- Keeps the inner rings of two ball bearings apart on a drone motor's shaft, and turns with them.
- Datum: the upper face of the lower inner ring, on the shaft's axis.
- Shaft: steel, 25 mm.
- Inner rings: 25 mm bore, 32 mm outside. The upper ring's lower face is at 37 mm.
- Housing: stands still, 43 mm bore round the spacer.
- A shaft nut squeezes rings and spacer against a shoulder. One rotor pulls with 1,050 N; allow 5 kN for the nut.
- Speed to 2,150 rpm; the shaft may run 60 °C warmer than at assembly.
- Dry, behind sealed bearings.
- 800 a year.

The length of 37 mm is the size that counts, since it sets where the upper bearing sits. The ends must be square, or they would tilt the rings.

For the rest I choose a plain ring with a 26 mm bore and 30 mm outside. The bore slips over the shaft with 0.5 mm all round, so it needs no fit. The outside stays within the 32 mm inner rings and so never touches the seals. Its section of 176 mm² carries 5 kN with 28 MPa.

Aluminium 6061 is light and quick to turn from tube or bar. It also grows more than the steel shaft: about 0.025 mm over this length for 60 °C. That tightens the stack as the motor warms and adds at most 50 MPa, which the ring bears easily. The ring needs no coating in there.

CAD program (CadQuery, mm):

```python
"""Bearing spacer."""

import cadquery as cq

BEARING_BORE = 25
BEARING_W = 12
BEARING_Z = (16, 65)


def make_ring(bore, outside, high):
    return cq.Workplane("XY").circle(outside / 2).circle(bore / 2).extrude(high)


SPACER = (BEARING_BORE + 1, 30, BEARING_Z[1] - BEARING_Z[0] - BEARING_W)  # bore, outside, length

result = make_ring(*SPACER)
```
